- Purpose: stiffen a curved plastic lid halfway between its end walls, about 200 mm apart, where a hand presses it shut.
- Datum: the axis of the lid's arc; angles run from the horizontal at the rear.
- The lid's skin is 3 mm ABS, with an inner radius of 49 mm and lengthwise grooves 0.6 mm deep outside, every 5.3° from 17.7°. Its rear edge is at 14°.
- A finger-grip block occupies the arc from about 152° to the front.
- A rib running the lid's length will be notched to suit this piece.
- Indoor use, hidden from outside. 30 a year.

The grooves run along the lid and leave 2.4 mm of skin, so it bends most easily across them. The band therefore runs round the arc, over all but one of the grooves between rear edge and grip.

It is ABS like the skin, so solvent cement joins the two. At 30 a year a strip routed from flat sheet and bent hot over a form needs no mould. A laser would melt the edges of ABS and give off hydrogen cyanide. It is 3 mm thick and 20 mm wide, with an outer radius of 48.9 mm that leaves 0.1 mm for cement.

Over the band's width the section at a groove grows from 2.4 to about 5.5 mm, and (5.5 / 2.4)³ makes it 12 times as stiff. The band spans 132°. Started 2° from the rear edge, it ends at 148° and stops short of the grip block. The groove at 150° lies in that gap and keeps its 2.4 mm of skin.

CAD program (FreeCAD, mm):

```python
"""Lid band. The z axis is that of the lid's arc; x points to the band's middle, which lies at 82° in the lid."""

import FreeCAD as App
import Part
from FreeCAD import Vector

GLUE = 0.1
SHELL = 3
BAND_T = 3
LID_R = 52
LID_BAND, LID_BAND_W, LID_BAND_R = 132, 20, LID_R - SHELL - GLUE - BAND_T


def sweep_round(inside, outside, width, start, end):
    """A piece of a ring about z between two angles."""
    base = Vector(0, 0, -width / 2)
    axis = Vector(0, 0, 1)
    sector = Part.makeCylinder(outside, width, base, axis, end - start)
    ring = sector.cut(Part.makeCylinder(inside, width, base, axis))
    return ring.rotated(Vector(0, 0, 0), axis, start)


r = LID_BAND_R
width = LID_BAND_W
angle = LID_BAND

hoop = sweep_round(r, r + BAND_T, width, -angle / 2, angle / 2)

result = hoop
Part.show(result)
```
